I need the long member of a bolt-cutter handle, between the forged head and the hand grip. Each tool has two, so 100,000 a year.

Distances run from the head's collar. The head offers a flat-sided oval spigot, 19.6 x 14.6 mm and 75 mm long, with the wide side in the plane of bending. Its root has a 2 mm radius. Each flat face has a hollow 1.5 mm deep, centred at 55 mm.

The soft grip starts at 281 mm. Its round bore is 18.8 mm in diameter and 94 mm deep to a shoulder, and it should be stretched by 1 to 1.5 mm.

The hand pushes with up to 750 N at 350 mm. The joint must not work loose or pull off. If someone overloads the handle, it should bend, not snap. Keep each one under 450 g. It is used in all weathers.

Bending is worst just beyond the spigot: 750 N x 275 mm = 206 Nm. A flat oval of 24 x 19 mm with a 2.2 mm wall has a section modulus of 672 mm³, so it sees 307 MPa. S355 yields at 355 MPa, and left unhardened it bends when overloaded.

I saw 25 x 20 x 2 mm flat oval tube. Its bore clears the spigot by 0.7 mm a side, so it slides on. It is then swaged tight, and a 1.5 mm dimple at 55 mm locks it into the spigot's hollow. This needs no weld, screw or pin. The mouth is rounded to sit on the 2 mm root radius.

From 77 to 220 mm the oval tapers gently to a 20 mm round, which stretches the grip by 1.2 mm. The wall thickens to 2.35 mm as it is swaged. The length of 375 mm brings the end to the grip's shoulder, and the mass is about 390 g. Bare S355 rusts, so the tube is painted after swaging, before the grip goes on.

The model, in FreeCAD:

```python
"""Tube. Along x from the head's collar, as swaged: tight on the spigot and its root radius, dimpled, and tapered for the grip."""

import FreeCAD as App
import Part
from FreeCAD import Vector

SPIGOT_L = 75
SPIGOT_ROOT_R = 2
DIMPLE_X, DIMPLE_R, DIMPLE_DEPTH = 55, 6, 1.5  # in the tube's back; it locks into a hollow of the spigot
TUBE_L, TUBE_D, OVAL_W, TAPER_FROM, TAPER_TO = 375, 20, 24, SPIGOT_L + 2, 220
OVAL_H, OVAL_WALL, ROUND_WALL = 19, 2.2, 2.35  # the wall thickens as it is swaged


def dimple(radius):
    """A ball about the centre of the dent in the tube's back."""
    centre = Vector(DIMPLE_X, 0, DIMPLE_DEPTH - OVAL_H / 2 - DIMPLE_R)
    return Part.makeSphere(radius, centre, Vector(-1, 0, 0))  # this axis keeps the seam out of the dent


def oval(x, wall):
    """The oval section at x, its flats split at the middle so that the taper runs evenly to the round."""
    r = OVAL_H / 2 - wall
    flat = (OVAL_W - OVAL_H) / 2
    bottom, top = Vector(x, 0, -r), Vector(x, 0, r)
    right_bottom, right, right_top = Vector(x, flat, -r), Vector(x, flat + r, 0), Vector(x, flat, r)
    left_top, left, left_bottom = Vector(x, -flat, r), Vector(x, -flat - r, 0), Vector(x, -flat, -r)
    return Part.Wire([
        Part.LineSegment(bottom, right_bottom).toShape(),
        Part.Arc(right_bottom, right, right_top).toShape(),
        Part.LineSegment(right_top, top).toShape(),
        Part.LineSegment(top, left_top).toShape(),
        Part.Arc(left_top, left, left_bottom).toShape(),
        Part.LineSegment(left_bottom, bottom).toShape(),
    ])


def tube_body(oval_wall, round_wall):
    round_r = TUBE_D / 2 - round_wall
    circle = Part.makeCircle(round_r, Vector(TAPER_TO, 0, 0), Vector(1, 0, 0))
    circle = Part.Wire([circle.rotated(Vector(0, 0, 0), Vector(1, 0, 0), -90)])  # starts at the side, on +y
    taper = Part.makeLoft([oval(TAPER_FROM, oval_wall), circle], True, False)
    grip = Part.Face(circle).extrude(Vector(TUBE_L - TAPER_TO, 0, 0))
    socket = Part.Face(oval(0, oval_wall)).extrude(Vector(TAPER_FROM, 0, 0))
    return socket.fuse(taper).fuse(grip).removeSplitter()


outside = tube_body(0, 0).cut(dimple(DIMPLE_R))
inside = tube_body(OVAL_WALL, ROUND_WALL).cut(dimple(DIMPLE_R + OVAL_WALL))
tube = outside.cut(inside)
end = min(tube.Faces, key=lambda face: face.CenterOfMass.x)
mouth = min(end.Wires, key=lambda wire: wire.Length)

result = tube.makeFillet(SPIGOT_ROOT_R, mouth.Edges)
Part.show(result)
```
